- One of two friction faces in a robot joint's safety brake. A steel star is clamped between them on the motor shaft and slips when a pin stops it.
- Datum: the shaft's axis.
- Shaft: 27.98 mm across, with two opposite flats 26.4 mm apart. The washer must turn with it and slide along it.
- Star: its ring is 35 mm across outside, 28 mm in the bore.
- The locking pin stands outside radius 24 mm.
- A spring presses the pack with 450 N. It slips at 2.3 to 3.0 N m, shared by both faces.
- Runs dry, at up to 3,030 rpm in a stop, for the life of the arm.
- 6,000 a year.

Steel on steel would gall when it slips dry, so the washers are phosphor bronze, laser cut from 1 mm sheet. The outside matches the star's ring at 35 mm, which uses nearly its whole face and stays 6.5 mm inside the pin. The pressure is 450 N on about 338 mm², or 1.3 MPa, low enough for slow wear. The bore is 28.2 mm with two flats 26.6 mm apart. That 0.2 mm of play lets a cut edge slide along the shaft without grinding, while the flats carry the torque: up to 1.5 N m for each washer. Both sides are plain, so it can't be fitted the wrong way up.

The model, in OpenSCAD:

```openscad
// Large friction washer.

$fn = 96;

WASHER = 1;
LASER_PLAY = 0.2;

// J1 to J3
nose = 28;
star_ring = 35;

FLAT = 0.8;
eps = 0.01;

module bore() {
    intersection() {
        circle(d = nose + LASER_PLAY);
        square([nose - 2 * FLAT + LASER_PLAY, 2 * nose], center = true);
    }
}

difference() {
    cylinder(d = star_ring, h = WASHER);
    translate([0, 0, -eps])
        linear_extrude(WASHER + 2 * eps)
            bore();
}
```
